- Fixed body of a hand-turned swivel on a submersible; 200 a year. It carries a turning 40 mm shaft, which is stepped down to 38 mm from 48 mm upward.
- Datum: face of the host's wall; heights are outward from it.
- Host: recess 76 mm × 3 deep with a flat floor to seal on; four M6 bolts on an 87 mm circle.
- Two bearings 40 × 62 × 12, centred at 15 and 32 mm. A 7 mm seal carrier, 62 mm across, and a 63 × 2 retaining ring lie between them and the wall.
- X-ring 40 × 3.5 at 43 mm.
- At 55 mm a latch plate, 55.6 mm across, sits on the end: four M3 screws and four 4 mm pins alternate on a 47.5 mm circle.
- A U-ring, 56 mm inside, rubs at 43.5 to 47.5 mm; above it the body stands in a 57 mm bore. The U-ring sits in a turning collar, 64 mm inside and 70 mm outside, that ends at 41.5 mm.
- Grease inlet G1/4, M6 relief valve, M3 earth screw, M2 chain screw.
- Loads: 32.4 N m of torque or tilt; up to 2.9 kN across a bearing, and 1.3 kN along the axis, away from the wall. Sea water outside.

The body is a stepped tube with a square foot and several bosses, so at 200 a year I sand cast it in A356 round one stepped core. It is turned from both ends, then hard anodised and painted against the sea. That coat insulates, so the earth screw's thread is chased bare at fitting.

The bearings enter from the host's side against one shoulder, 57 mm in bore. A 7 mm wide groove between them carries grease round from a 3 mm hole under the G1/4 port to the relief valve. Clear of the two ports, at least 3.5 mm of wall remains behind that groove.

The X-ring sits in a closed groove, so it holds pressure from either side. The neck is 56 mm across, with a 30° lead-in for the U-ring.

The flange is 78 mm square and about 5 mm thick, with 3.3 mm left under the bolt heads. Its spigot carries a face O-ring groove that seals on the recess floor. Outer cast walls draft at least 1.5° from the parting, and machined faces mostly carry 2 to 3 mm of stock.

CAD program (CadQuery, mm):

```python
"""Housing. z runs toward the host, the face of whose wall is z = 41, so a height over the wall is 41 - z.
Stations, whose names end in _S, run the same way and are z + 53."""

import math
import cadquery as cq

DRAFT = 1.5
STOCK, RIDGE = 2, 3  # on cast faces that are machined, and on drafted end faces at the parting
SLIDE = 0.05  # off the shaft of a pilot or running fit
EDGE = 0.5  # lead-in chamfers
TURNED_LEAD, STEEP_LEAD = 20, 30  # degrees of a seal's lead-in; the steep one is milled, or short of room
HOUSING_S, HOUSING_TOP_D, HOUSING_FOOT_D = 53, 71, 74
HOUSING_NECK_D = 56
HOUSING_NECK_S = 39
HOUSING_NECK_BORE = 39
NECK_STEP_D = 61
NECK_STEP_S = 51
FLANGE_S, FLANGE_T, FLANGE_SIDE, FLANGE_CORNERS, FLANGE_TURN = 94, 4.8, 78, (6, 12), 30
FLANGE_PCD, FLANGE_HOLE_D, BOLT_SEAT_D, BOLT_SEAT_S = 87, 6.6, 12, 90.7  # for four M6 bolts of the host
REGISTER_D, REGISTER_H = 76, 3
FLANGE_GROOVE_D = 73
FLANGE_GROOVE_W = 2.7
FLANGE_GROOVE_DEPTH = 1.5
SIDE_LUG_X, SIDE_LUG_W, SIDE_LUG_S, SHORT_LUG_END_S, LUG_BLEND = 42, 18, 57, 85, 2
EARTH_R, EARTH_SEAT_D, EARTH_SEAT_S, EARTH_SCREW_LENGTH = 39, 7, 58, 6  # the screw for the host's earth strap
SCALLOP_D, SCALLOP_S = 17, 59
PORT_PAD_D, PORT_PAD_S, PORT_PAD_H = 25, 74, 38.5
PORT_R, PORT_S, PORT_SWING, PORT_RISE, PORT_FACE, PORT_BOSS_D = 27.5, 74, 34, 14, 20.5, 21
PORT_BOSS_FOOT = (4.5, 22, 70.5, 37)  # x, height over the parting, station and diameter of the boss's buried foot
PORT_THREAD = 13.157
PORT_BORE, PORT_BORE_OFFSET = 3, 2.3  # off centre, so that it opens between the bearings
RELIEF_BOSS_D, RELIEF_FACE = 14, 38.5
CHAIN_POST_AT, CHAIN_POST_D, CHAIN_POST_H = (22, 80), 6, 37
BEARING_D = 62
BEARING_W = 12
BEARING_S = 56
BEARING_GAP = 5
BORE_SHOULDER_D = 57
RING_RELIEF = 0.7
GALLERY_D, GALLERY_W = 63, 7
GLAND_D = 46.2
GLAND_W = 4
GLAND_S = 49
SEAL_BORE = 40.4
SEAL_LEAD_S = 46
CARRIER_T = 7
CIRCLIP_BORE = 63
CIRCLIP_GROOVE_D = 66
CIRCLIP_GROOVE_W = 2.15
PLATE_T = 6
NOTCHES = 8
PLATE_PCD, PLATE_SCREW_LENGTH, PLATE_PIN = 47.5, 12, (4, 14)
PLATE_PIN_DEPTH = 7.5
LINK_WIRE = 1.2
BEARING_STATIONS = (BEARING_S, BEARING_S + BEARING_W + BEARING_GAP)
GREASE_S = BEARING_S + BEARING_W + BEARING_GAP / 2
CARRIER_S = BEARING_STATIONS[1] + BEARING_W
CIRCLIP_S = CARRIER_S + CARRIER_T
PITCH = {2: 0.4, 3: 0.5, 4: 0.7, 6: 1}  # ISO metric coarse


def slant(degrees):
    """The unit vector in the xy plane at that angle from +x."""
    return cq.Vector(math.cos(math.radians(degrees)), math.sin(math.radians(degrees)), 0)


def ramp(d0, d1, degrees=TURNED_LEAD):
    """The length of a seal's lead-in from one diameter to another."""
    return abs(d1 - d0) / 2 / math.tan(math.radians(degrees))


X, Y, Z = cq.Vector(1, 0, 0), cq.Vector(0, 1, 0), cq.Vector(0, 0, 1)
PORT_WAY = slant(90 - PORT_SWING) * math.cos(math.radians(PORT_RISE)) - Z * math.sin(math.radians(PORT_RISE))
PORT_PLANE = cq.Plane(cq.Vector(0, PORT_R, PORT_S - HOUSING_S) + PORT_WAY * PORT_FACE, slant(-PORT_SWING), PORT_WAY)


class Drilling:
    """A drilled hole: its mouth, its way in, and the drill's diameter and full depth."""

    def __init__(self, at, along, d, depth, tap=0, tap_depth=0):
        self.at, self.along = at, along
        self.d, self.depth = d, depth
        self.tap, self.tap_depth = tap, tap_depth


def tapped(at, along, size, engaged):
    """A tapped hole for a screw that goes in that far."""
    pitch = PITCH[size]
    tap_depth = round(engaged + 1.6 * pitch, 1)
    return Drilling(at, along, round(size - pitch, 2), round(tap_depth + 1.7 * pitch, 1), size, tap_depth)


def drill(body, *holes):
    for hole in holes:
        mouth = hole.at - hole.along * STOCK
        body = body.cut(cq.Solid.makeCylinder(hole.d / 2, hole.depth + STOCK, mouth, hole.along))
        if hole.tap:
            body = body.cut(cq.Solid.makeCylinder(hole.tap / 2, hole.tap_depth + STOCK, mouth, hole.along))
    return body


def chamfered(outline, zero=0):
    """A turned outline of (diameter, station) or (diameter, station, chamfer), as plain corners measured from the station zero.
    A chamfer on the first or last corner runs off the end face."""
    corners, sign = [], lambda v: (v > 0) - (v < 0)
    for k, (d, s, *edge) in enumerate(outline):
        if not edge:
            corners.append((d, s - zero))
            continue
        for other in (outline[k - 1], outline[(k + 1) % len(outline)]):
            across = abs(other[1] - s) < 1e-6
            corners.append((d + 2 * edge[0] * sign(other[0] - d), s - zero) if across else (d, s - zero + edge[0] * sign(other[1] - s)))
    return corners


def turned(corners, plane="XZ"):
    """The solid turned about z from corners of (diameter, z)."""
    return cq.Workplane(plane).polyline([(d / 2, z) for d, z in corners]).close().revolve(360, (0, 0, 0), (0, 1, 0))


def level(s):
    """The workplane across the axis at a station."""
    return cq.Workplane("XY", origin=(0, 0, s - HOUSING_S))


def side_lug(side, end):
    """A cast pad on the parting plane that narrows toward both flasks, rounded at the edges of its two flat faces."""
    return (
        cq.Workplane("XZ")
        .moveTo(side * (28 + SIDE_LUG_X) / 2, (SIDE_LUG_S + end) / 2 - HOUSING_S)
        .rect(SIDE_LUG_X - 28, end - SIDE_LUG_S)
        .extrude(SIDE_LUG_W / 2, taper=DRAFT)
        .mirror("XZ", union=True)
        .faces("|Y").edges().fillet(1)
    )


def groove(d, s, width, to_d):
    return level(s).circle(to_d / 2).circle(d / 2).extrude(width)


REGISTER_S = FLANGE_S + REGISTER_H
NECK_LEAD_D, BORE_LEAD_S = HOUSING_NECK_D - 3 * EDGE, CIRCLIP_S - EDGE
HOUSING_OUTSIDE = [
    (NECK_LEAD_D, HOUSING_NECK_S), (HOUSING_NECK_D, HOUSING_NECK_S + ramp(NECK_LEAD_D, HOUSING_NECK_D, STEEP_LEAD)), (HOUSING_NECK_D, NECK_STEP_S), (NECK_STEP_D, NECK_STEP_S),
    (NECK_STEP_D, HOUSING_S), (120, HOUSING_S), (120, FLANGE_S), (REGISTER_D - SLIDE, FLANGE_S), (REGISTER_D - SLIDE, REGISTER_S, 0.3)]
HOUSING_BORE = [
    (HOUSING_NECK_BORE, HOUSING_NECK_S, EDGE), (HOUSING_NECK_BORE, SEAL_LEAD_S), (SEAL_BORE, SEAL_LEAD_S), (SEAL_BORE, BEARING_S - RING_RELIEF, 0.3), (BORE_SHOULDER_D, BEARING_S - RING_RELIEF),
    (BORE_SHOULDER_D, BEARING_S), (BEARING_D, BEARING_S), (BEARING_D, BORE_LEAD_S - ramp(BEARING_D, CIRCLIP_BORE)), (CIRCLIP_BORE, BORE_LEAD_S), (CIRCLIP_BORE, REGISTER_S, EDGE)]
HOUSING = chamfered(HOUSING_OUTSIDE + HOUSING_BORE[::-1], HOUSING_S)  # the faces that are turned
HOUSING_GROOVES = [  # (bore, floor, station, width): for the X-ring, the grease and the retaining ring
    (SEAL_BORE, GLAND_D, GLAND_S, GLAND_W), (BEARING_D, GALLERY_D, GREASE_S - GALLERY_W / 2, GALLERY_W), (CIRCLIP_BORE, CIRCLIP_GROOVE_D, CIRCLIP_S, CIRCLIP_GROOVE_W)]
NOTCH_ANGLES = [k * 360 / NOTCHES for k in range(NOTCHES)]
PLATE_SCREW_SPOTS = [slant(a + 180 / NOTCHES) * (PLATE_PCD / 2) for a in NOTCH_ANGLES[::2]]
PLATE_PIN_SPOTS = [slant(a + 180 / NOTCHES) * (PLATE_PCD / 2) for a in NOTCH_ANGLES[1::2]]
NECK_TOP = Z * (HOUSING_NECK_S - HOUSING_S)
PLATE_HOLES = [tapped(NECK_TOP + spot, Z, 3, PLATE_SCREW_LENGTH - PLATE_T) for spot in PLATE_SCREW_SPOTS]
PLATE_PIN_HOLES = [Drilling(NECK_TOP + spot, Z, PLATE_PIN[0], PLATE_PIN_DEPTH) for spot in PLATE_PIN_SPOTS]
BOLT_SPOTS = [slant(FLANGE_TURN + a) * (FLANGE_PCD / 2) for a in range(0, 360, 90)]
EARTH_HOLE = tapped(cq.Vector(-EARTH_R, 0, EARTH_SEAT_S - HOUSING_S), Z, 3, EARTH_SCREW_LENGTH)
PORT_HOLES = [Drilling(PORT_PLANE.origin, -PORT_WAY, 11.8, 11.7, PORT_THREAD, 9.6), Drilling(PORT_PLANE.toWorldCoords((0, PORT_BORE_OFFSET, 0)), -PORT_WAY, PORT_BORE, PORT_FACE)]
RELIEF_HOLE = tapped(cq.Vector(0, -RELIEF_FACE, GREASE_S - HOUSING_S), Y, 6, RELIEF_FACE - GALLERY_D / 2 + 0.5)
CHAIN_HOLE = tapped(cq.Vector(CHAIN_POST_AT[0], CHAIN_POST_H, CHAIN_POST_AT[1] - HOUSING_S), -Y, 2, 6 - LINK_WIRE)
FLANGE_TOP_S = FLANGE_S - FLANGE_T
FLANGE_EDGE_S = FLANGE_TOP_S - 1.5  # the edge is milled this far


def flange_block(s, height):
    block = level(s).rect(FLANGE_SIDE, FLANGE_SIDE).extrude(height)
    for radius, sign in zip(FLANGE_CORNERS, (1, -1)):
        block = block.edges("|Z").filter(lambda e: sign * e.Center().x * e.Center().y > 0).fillet(radius)
    return block.rotate((0, 0, 0), (0, 0, 1), FLANGE_TURN - 45)


def housing_casting():
    """The outside of the raw casting, parted at y = 0."""
    top, foot = HOUSING_S - RIDGE - 1, FLANGE_S
    casting = turned(chamfered([(HOUSING_TOP_D, top), (HOUSING_FOOT_D, foot), (0, foot), (0, top)], HOUSING_S), "YZ")
    for side, end in ((-1, SHORT_LUG_END_S), (1, FLANGE_TOP_S + 1)):
        casting = casting.union(side_lug(side, end))
        casting = casting.faces("%CONE").edges().filter(lambda e: side * e.Center().x > 20).fillet(LUG_BLEND)

    spread = math.tan(math.radians(4 * DRAFT))
    for d, x, y, s in ((PORT_PAD_D, 0, PORT_PAD_H, PORT_PAD_S), (RELIEF_BOSS_D, 0, -RELIEF_FACE - STOCK, GREASE_S), (CHAIN_POST_D, CHAIN_POST_AT[0], CHAIN_POST_H, CHAIN_POST_AT[1])):
        casting = casting.union(cq.Solid.makeCone(d / 2, d / 2 + 15 * spread, 15, cq.Vector(x, y, s - HOUSING_S), Y * (-1 if y > 0 else 1)))
    casting = casting.union(
        cq.Workplane("XZ", origin=(0, CHAIN_POST_H - 2, 0))
        .moveTo(CHAIN_POST_AT[0] - CHAIN_POST_D / 2, CHAIN_POST_AT[1] - HOUSING_S - CHAIN_POST_D / 2)
        .slot2D((CHAIN_POST_D - 1) * (math.sqrt(2) + 1), CHAIN_POST_D - 1, 45)
        .extrude(10, taper=-4 * DRAFT)
    )

    x, y, s, d = PORT_BOSS_FOOT
    boss_foot = cq.Workplane(cq.Plane(cq.Vector(x, y, s - HOUSING_S), X, Y)).circle(d / 2).val()
    boss_face = cq.Workplane(PORT_PLANE).workplane(offset=STOCK).circle(PORT_BOSS_D / 2).val()
    casting = casting.union(cq.Solid.makeLoft([boss_foot, boss_face]))
    casting = casting.cut(level(SCALLOP_S).pushPoints(BOLT_SPOTS[1::2]).circle(SCALLOP_D / 2).extrude(FLANGE_S - SCALLOP_S))

    # the flange, drafted both ways from a ridge on the parting
    ridge, end = FLANGE_TOP_S - 1 - HOUSING_S, REGISTER_S + STOCK - HOUSING_S
    eaves = ridge + FLANGE_SIDE * math.tan(math.radians(DRAFT))
    flange = (
        cq.Workplane("YZ", origin=(-FLANGE_SIDE, 0, 0))
        .polyline([(0, ridge), (FLANGE_SIDE, eaves), (FLANGE_SIDE, end), (-FLANGE_SIDE, end), (-FLANGE_SIDE, eaves)])
        .close()
        .extrude(2 * FLANGE_SIDE)
    )
    neck = level(HOUSING_NECK_S - STOCK).circle(HOUSING_NECK_D / 2 + STOCK).extrude(HOUSING_S - HOUSING_NECK_S + STOCK)
    return casting.union(flange).union(neck)


def make_housing():
    housing = housing_casting().intersect(turned(HOUSING))
    around = level(FLANGE_EDGE_S).rect(2 * FLANGE_SIDE, 2 * FLANGE_SIDE).extrude(2 * FLANGE_T)
    housing = housing.cut(around.cut(flange_block(FLANGE_EDGE_S, 2 * FLANGE_T)))
    for bore, floor, s, width in HOUSING_GROOVES:
        housing = housing.cut(groove(bore - 1, s, width, floor))
    housing = housing.cut(groove(FLANGE_GROOVE_D - 2 * FLANGE_GROOVE_W, REGISTER_S - FLANGE_GROOVE_DEPTH, STOCK, FLANGE_GROOVE_D))
    housing = housing.cut(level(BOLT_SEAT_S - 2 * FLANGE_T).pushPoints(BOLT_SPOTS).circle(FLANGE_HOLE_D / 2).extrude(4 * FLANGE_T))
    housing = housing.cut(level(BOLT_SEAT_S - FLANGE_T).pushPoints(BOLT_SPOTS).circle(BOLT_SEAT_D / 2).extrude(FLANGE_T))
    for at, out, d in ((PORT_PLANE.origin, PORT_WAY, PORT_BOSS_D + 5), (RELIEF_HOLE.at, -Y, RELIEF_BOSS_D + 2), (EARTH_HOLE.at, -Z, EARTH_SEAT_D)):
        housing = housing.cut(cq.Solid.makeCylinder(d / 2, 3 * STOCK, at, out))
    return drill(housing, *PLATE_HOLES, *PLATE_PIN_HOLES, EARTH_HOLE, *PORT_HOLES, RELIEF_HOLE, CHAIN_HOLE)


result = make_housing()
```
